I need a propeller for the port thruster of an inspection vehicle, 200 a year. At 5,000 rpm it should push about 12 N with no more than 0.07 N m, standing still in the water, and it must also run astern. Ahead means clockwise, seen from behind.

The shaft ends in a right-hand M4 thread. The outer face of a nut on it is the datum, and the thread goes 7.8 mm beyond. The propeller is tightened against that nut with 1 N m; peak motor torque is 0.12 N m. Around it is a guard ring with a 57 mm bore, from 2.8 to 19.8 mm behind the datum. Expect sand, weed and the odd stone, in fresh and salt water. Hire depots change it with hand tools.

Two hundred a year don't justify a mould for twisted blades, so the propeller is sintered from PA12 powder and tumbled smooth. Nylon is tough enough for knocks and doesn't corrode.

It has three right-hand blades with 32 mm pitch. Their tips reach about 54.6 mm across, which leaves 1.2 mm to the ring. At 5,000 rpm the pitch advances 2.7 m/s. Giving 12 N takes about 1.6 m/s through the disc, so there is room for slip. Both blade edges are round, so it works astern too. Blades thin from 2.4 mm at the root to 1.1 mm at the tip, and are widest at mid-span.

The 10 mm hub is 14 mm long with a rounded end. Running ahead, the water's drag tends to unscrew it. A 4.9 mm hole, 9.5 mm deep, therefore takes a brass M4 insert that jams on the nut; 1 N m is eight times the motor's peak.

CAD program (FreeCAD, mm):

```python
"""Port propeller."""

from math import atan, cos, pi, sin, sqrt
import FreeCAD as App
import Part
from FreeCAD import Vector

PROP_D = 55
PROP_PITCH = 32
BLADES = 3
HUB_D = 10
HUB_L = 14
Z = Vector(0, 0, 1)


def half_section(*edges):
    """The (radius, z) outline of a turned piece."""
    return Part.Face(Part.Wire([edge.toShape() for edge in edges]))


def slot(center, x_dir, y_dir, length, width):
    r = width / 2
    x = x_dir * (length / 2 - r)
    y = y_dir * r
    a, b, c, d = center - x - y, center + x - y, center + x + y, center - x + y
    return Part.Wire([
        Part.LineSegment(a, b).toShape(),
        Part.Arc(b, center + x_dir * (length / 2), c).toShape(),
        Part.LineSegment(c, d).toShape(),
        Part.Arc(d, center - x_dir * (length / 2), a).toShape(),
    ])


diameter = PROP_D
pitch = PROP_PITCH
hand = 1

tip = diameter / 2
rows = ((0.12, 0.3, 2.4), (0.35, 0.48, 2), (0.6, 0.7, 1.7), (0.8, 0.68, 1.5), (0.93, 0.44, 1.3), (0.99, 0.16, 1.1))  # radius and chord in tip radii, thickness
sections = []
for radius, chord, thick in rows:
    slope = atan(pitch / (2 * pi * radius * tip))
    x_dir = Vector(0, cos(slope), hand * sin(slope))
    y_dir = Vector(0, -hand * sin(slope), cos(slope))
    sections.append(slot(Vector(radius * tip, 0, 5.5), x_dir, y_dir, chord * tip, thick))
blade = Part.makeLoft(sections, True, False, False, 8)

bottom = Vector(0, 0, 0)
rim = Vector(HUB_D / 2, 0, 0)
shoulder = Vector(HUB_D / 2, 0, HUB_L - 3.5)
nose = Vector(1.5, 0, HUB_L)
top = Vector(0, 0, HUB_L)
middle = Vector(1.5 + 3.5 / sqrt(2), 0, HUB_L - 3.5 + 3.5 / sqrt(2))
profile = half_section(
    Part.LineSegment(bottom, rim),
    Part.LineSegment(rim, shoulder),
    Part.Arc(shoulder, middle, nose),
    Part.LineSegment(nose, top),
    Part.LineSegment(top, bottom),
)
hub = profile.rotated(Vector(0, 0, 0), Z, 60).revolve(Vector(0, 0, 0), Z, 360)

blades = [blade.rotated(Vector(0, 0, 0), Z, i * 360 / BLADES) for i in range(BLADES)]
screw = hub.multiFuse(blades).removeSplitter()
screw = screw.cut(Part.makeCylinder(2.46, 9.5))

result = screw
Part.show(result)
```
